A bundle of motor wires in a 22 mm corrugated conduit passes through the folding joint of a drone's arm. Each time the arm moves, about 50 mm of conduit slides through both metal halves. This part protects it in one half.

- Datum: the joint face, z into the half.
- Metal bore: 40 mm from z 0 to 14. There it opens to a tube of 46 mm inside diameter.
- Nothing may stand proud of z 0, where the two halves close on each other.
- The conduit bends at the joint with a 66 mm radius, and lies off-centre in the tube.
- It must not snag on any edge.
- Put in before the tube is fitted.
- 400 a year.

A corrugated conduit catches on any sharp step, and the metal half has one at each end of its bore. A smooth nylon sleeve covers both. PA12 slides well against the conduit, and powder printing makes the flared shape without a tool.

The sleeve is 39.6 mm outside with a 2 mm wall, which thins to 0.7 mm at the flange's root, because the flare starts 2 mm before it. Its 35.6 mm bore leaves the conduit 13.6 mm to wander as it bends. It starts 0.5 mm behind the joint face, so the metal faces still meet, and its inner edge there is rounded to 1.5 mm.

At the other end the bore flares from 35.6 to 43.6 mm over 7 mm, with a 6 mm radius where the flare begins. The conduit comes off the tube's wall onto a slope. The flange's square end stands 1.2 mm in from the wall, but the ribs pass it clear as the arm folds. Bent no tighter than 66 mm, the 22 mm conduit has an outer side that curves at 77 mm or more, and it takes 27 mm of length to come in the 4.8 mm from the wall to the start of the flare, near z 12. So it leaves the wall near z 39, and at z 19 it is already 20² / (2 × 77) = 2.6 mm in, 1.4 mm clear of the edge. Only the conduit's cut end can catch there, when the bundle is first drawn through the tube; tape wound to a cone leads it over. The flange around the flare is 45.6 mm across and 5 mm thick. It sits against the step at z 14 and keeps the sleeve from being drawn into the joint. Glue holds it the other way.

The part in FreeCAD (millimetres):

```python
"""Hinge liner. A nylon bell mouth in each hinge half, over which the loom's conduit slides."""

import math

import FreeCAD as App
import Part
from FreeCAD import Vector

GLUE_GAP = 0.2
LEAD_IN = 0.5
TUBE_D = 50
TUBE_WALL = 2
SLEEVE_FLOOR = 14
CABLE_BORE = 40
LINER_WALL, LINER_FLANGE = 2, 5


def spun(*corners):
    """Half of a turned section, as (radius, height) corners; (radius, height, r) is rounded."""
    points = [Vector(c[0], 0, c[1]) for c in corners]
    bends = []
    for i, corner in enumerate(corners):
        p = points[i]
        if len(corner) == 2:
            bends.append((p,))
            continue
        r = corner[2]
        to_last = (points[i - 1] - p).normalize()
        to_next = (points[(i + 1) % len(points)] - p).normalize()
        half = to_last.getAngle(to_next) / 2
        setback = r / math.tan(half)
        middle = p + (to_last + to_next).normalize() * (r / math.sin(half) - r)
        bends.append((p + to_last * setback, middle, p + to_next * setback))

    edges = []
    for i, bend in enumerate(bends):
        edges.append(Part.LineSegment(bends[i - 1][-1], bend[0]).toShape())
        if len(bend) == 3:
            edges.append(Part.Arc(*bend).toShape())
    return Part.Face(Part.Wire(edges))


def turned(line):
    return spun(*line).revolve(Vector(0, 0, 0), Vector(0, 0, 1), 360)


seat_r, flange_r = CABLE_BORE / 2 - GLUE_GAP, TUBE_D / 2 - TUBE_WALL - GLUE_GAP
bore, end = seat_r - LINER_WALL, SLEEVE_FLOOR + LINER_FLANGE

result = turned([
    (bore, LEAD_IN, LINER_WALL - LEAD_IN),
    (seat_r, LEAD_IN),
    (seat_r, SLEEVE_FLOOR),
    (flange_r, SLEEVE_FLOOR),
    (flange_r, end),
    (flange_r - 1, end),
    (bore, SLEEVE_FLOOR - 2, 6),
])
Part.show(result)
```
